- Job: hold a syringe's flange up against the floor of a toy claw's cage, and stop the plunger before it leaves the barrel.
- Datum: the syringe's axis; bearings seen from above.
- Above: the flange, 27.6 × 16 mm, with a bore of 12.4 mm.
- Three clips, 2 mm thick, at 30°, 150° and 270°. Throats stop at 35 mm radius; barbs 0.4 mm high drop in between 31.3 and 29.5 mm.
- Through it: a plunger with four ribs, 0.8 mm thick and 11 mm across, at 50°, 140°, 230° and 320°. They slide freely but mustn't turn.
- On the plunger, inside the barrel: a 12.2 mm disc that must land on this part, with up to 25 N.
- The 12.4 mm piston, already on the plunger, must pass through during assembly, while the part can still be moved sideways.
- Wet at times. 50,000 a year.

The piston has to pass, yet the slightly smaller disc behind it must not. A keyhole does both. The piston goes through a 13.9 mm eye centred 14 mm off the axis, and the part then slides across until the ribs stand in the slot.

The slot is 8.8 mm wide. The ribs sit diagonally in it and measure 8.3 mm across, so they slide but can't turn. The 12.2 mm disc lands on 1.7 mm of wood on both sides and at the slot's square end. The eye begins 7 mm from the axis, beyond the disc's 6.1 mm radius.

The part is laser-cut from 2 mm plywood, 75 mm across, with the outer grain across the slot, where the stop load bends it. I estimate a bow of 1.2 mm at 25 N, still to be tested. The rim has three notches, each with a barb hole behind a 3.5 mm web.

CAD program (FreeCAD, mm):

```python
"""Flange retainer. Traps the barrel's finger flange under the upper floor, and is the opening stop: the piston passes the keyhole's eye, but only the ribs its slot."""

import FreeCAD as App
import Part
from FreeCAD import Vector

SHEET = 2
SLIP = 0.2  # play of a clip in its notch, and of its barb in the hole behind
FINGERS = 3
FINGER_AT = [90 + k * 360 / FINGERS for k in range(FINGERS)]
DISC_D = 75
BARREL_HOLE = 13.9  # the keyhole's eye; passes the 12.4 piston with 1.5 of play
PAD_SLOT_W, PAD_SLOT_AT = 8.8, 275  # width of the slot, and the bearing of its square end
KEYHOLE_L = 14  # from the axis to the eye of the flange retainer's keyhole
NOTCH_DEEP = 2.5  # a clip is halved into the rims
CATCH_WEB, CATCH_L = 3.5, 2.5  # wood between a notch and the hole for the barb, and that hole's length
UPPER_CLIP_TURN = 60
NOTCH_R = DISC_D / 2 - NOTCH_DEEP
KEYHOLE_AT = PAD_SLOT_AT - 180  # the bearing toward which the slot opens, midway between two ribs, and between two clips

ORIGIN = Vector(0, 0, 0)
Z = Vector(0, 0, 1)


def clip_seats(turn):
    """The three notches in a rim that take the clips, each with a hole behind it for a barb."""
    width = SHEET + SLIP
    notch = Part.makeBox(2 * NOTCH_DEEP, width, SHEET, Vector(NOTCH_R, -width / 2, 0))
    catch = Part.makeBox(CATCH_L, width, SHEET, Vector(NOTCH_R - CATCH_WEB - CATCH_L, -width / 2, 0))
    return [s.rotated(ORIGIN, Z, at + turn) for at in FINGER_AT for s in (notch, catch)]


def rib_slot(bearing, reach):
    """A slot from the axis outward, whose square end keys the plunger's four ribs."""
    slot = Part.makeBox(PAD_SLOT_W / 2 + reach, PAD_SLOT_W, SHEET, Vector(-PAD_SLOT_W / 2, -PAD_SLOT_W / 2, 0))
    return slot.rotated(ORIGIN, Z, bearing)


# the disc's seam is turned into a notch, and the eye's into the slot, so neither splits a face
disc = Part.makeCylinder(DISC_D / 2, SHEET).rotated(ORIGIN, Z, FINGER_AT[0] + UPPER_CLIP_TURN)
eye = Part.makeCylinder(BARREL_HOLE / 2, SHEET, Vector(-KEYHOLE_L, 0, 0)).rotated(ORIGIN, Z, PAD_SLOT_AT)

retainer = disc.cut(rib_slot(KEYHOLE_AT, KEYHOLE_L))
retainer = retainer.cut(eye)
retainer = retainer.cut(clip_seats(UPPER_CLIP_TURN))

result = retainer
Part.show(result)
```
